- **Purpose:** joins the left and right deck rails under a water tank and helps to carry the tank's sheet tray.
- **Interfaces, from the deck's top face:** the rails are 40 mm high, with their tops at zero and 650 mm between their inner faces. The tray lies on the top face.
- **Positions:** one near each end of the deck; two further bearers under the tray share the load.
- **Load:** the tank's water weighs 4.12 kN, so a quarter each, doubled for shocks: 2.06 kN spread along the length.
- **Conditions:** outdoors, with water and chemicals dripping; coated after joining.
- **Quantity:** 400 a year.

Spread over a 650 mm span, 2.06 kN gives 2,060 × 650 / 8 = 167 N·m if the ends are taken as free to turn.

A 40 × 40 × 1.5 mm hollow section in S235 has a modulus of 2,750 mm³, so it works at 61 MPa, about a quarter of yield. The thin wall is therefore enough, and it keeps weight down high on the vehicle.

The 40 mm height equals that of the deck rails. The top faces come out level and the tray rests flat without packing. Both ends are sawn square and butt against the rails' inner faces, where they are welded. The tube has no holes, so no water gets in once the welds are closed.

The part in build123d (millimetres):

```python
"""Cross tube. It lies along y about its own middle, so the deck's top face is at z = 20."""

from build123d import *

TUBE = 40
WALL = 2.5
RAIL_Y = 345
BETWEEN = 2 * RAIL_Y - TUBE
THIN = 1.5


def box_section(plane, wide, high, wall):
    with BuildSketch(plane, mode=Mode.PRIVATE) as section:
        RectangleRounded(wide, high, 2 * wall)
        RectangleRounded(wide - 2 * wall, high - 2 * wall, wall, mode=Mode.SUBTRACT)
    return section.sketch


def cross_tube(wide, high, long=BETWEEN, wall=WALL):
    extrude(box_section(Plane.ZX, high, wide, wall), amount=long / 2, both=True)


with BuildPart() as tube:
    cross_tube(TUBE, TUBE, wall=THIN)

result = tube.part
```
